- Carries a compressed-air regulator beside a machine's post.
- Datum: the centre of the regulator's neck, at the shoulder of its body.
- Regulator: body 40 mm square, hanging below the datum. Neck M30 x 1.5, only 11 mm long, pointing up, with a ring nut 40 mm in diameter and 8 mm high.
- Post: its flat face stands 48 mm to the right. A vertical slot in that face, in line with the neck, takes M5 nuts 12 mm long. The post ends 58 mm above the datum.
- Load: 50 N downward on the neck, from a hand on the knob or a pulled hose.
- Indoors, with some damp from the air drain.
- 120 needed a year.

The neck limits the thickness: 11 mm less the 8 mm nut leaves 3 mm. Sheet of 3.04 mm fills that and keeps practically the whole nut on its thread.

One bend makes an angle. The flat leg is 68 mm long and 39 mm wide, with a 30.5 mm hole for the neck. The other leg rises 33.5 mm along the post. It turns up, so the body hangs free below.

Two M5 holes lie 15 and 27.5 mm above the datum. That spacing of 12.5 mm just lets two 12 mm nuts sit one above the other in the slot, and two screws stop the bracket from turning.

The weakest section is at the lower screw: 50 N x 48 mm = 2.4 N m on 33.5 x 3.04 mm, or about 47 MPa, well within what DC01 bears. It is laser cut, bent with a 2 mm radius and zinc plated against the damp.

The part in build123d (millimetres):

```python
"""Regulator bracket."""

from build123d import *

X, Y, Z = Vector(1, 0, 0), Vector(0, 1, 0), Vector(0, 0, 1)
CUT = Mode.SUBTRACT
CLEAR = {3: 3.4, 4: 4.5, 5: 5.5, 6: 6.6, 8: 9.0}
SHEET = 1.52
STRIP = 3.04
BEND_R = 1.6
CELL = 40  # 40 series profile, slot 8
COLUMN_Y = 109
POST_X = 130
POST_Y = COLUMN_Y + CELL
REGULATOR = Vector(-198, POST_Y - CELL / 2, 294)
BRACKET_SCREWS = (15, 27.5)


def outline(plane, corners):
    """A sketch through corners (a, b), or (a, b, radius) where they are rounded."""
    with BuildSketch(plane) as shape:
        Polygon(*[c[:2] for c in corners], align=None)
        for c in corners:
            if len(c) > 2:
                fillet(shape.vertices().sort_by_distance((c[0], c[1], 0))[0], c[2])
    return shape.sketch


def pad(axis, corners, start, end, mode=Mode.ADD):
    """An outline extruded along "x" (corners in y, z), "y" (x, z), "z" (x, y) or a plane's normal."""
    plane, way = {"x": (Plane.YZ, X), "y": (Plane.XZ, Y), "z": (Plane.XY, Z)}[axis] if isinstance(axis, str) else (axis, axis.z_dir)
    face = outline(Plane(plane.origin + way * start, plane.x_dir, plane.z_dir), corners)
    extrude(face, end - start, dir=way, mode=mode)


def folded(line, t=SHEET, r=BEND_R):
    """The section of a sheet that lies to the left of line; a corner may give its own inside radius."""
    ways = [(Vector(*b[:2]) - Vector(*a[:2])).normalized() for a, b in zip(line, line[1:])]
    near, far = [], []
    for point, before, after in zip(line, ways[:1] + ways, ways + ways[-1:]):
        across = Vector(*point[:2]) + Z.cross(before + after) * (t / (1 + before.dot(after)))
        turn, inside = before.cross(after).Z, point[2] if len(point) > 2 else r
        radii = ((), ()) if abs(turn) < 1e-6 else ((inside + t,), (inside,)) if turn > 0 else ((inside,), (inside + t,))
        near.append((*point[:2], *radii[0]))
        far.append((across.X, across.Y, *radii[1]))
    return near + far[::-1]


def holes(d, points, way, depth):
    with Locations(*[Plane(p, z_dir=way) for p in points]):
        Cylinder(d / 2, depth, align=(Align.CENTER, Align.CENTER, Align.MIN), mode=CUT)


reach = -POST_X - CELL / 2 - REGULATOR.X
with BuildPart() as bracket:
    pad("y", folded([(-20, 0), (reach, 0), (reach, 33.5)], STRIP, 2), -19.5, 19.5)
    holes(30.5, [(0, 0, 0)], Z, STRIP)
    holes(CLEAR[5], [(reach, 0, z) for z in BRACKET_SCREWS], -X, STRIP)

result = bracket.part
```
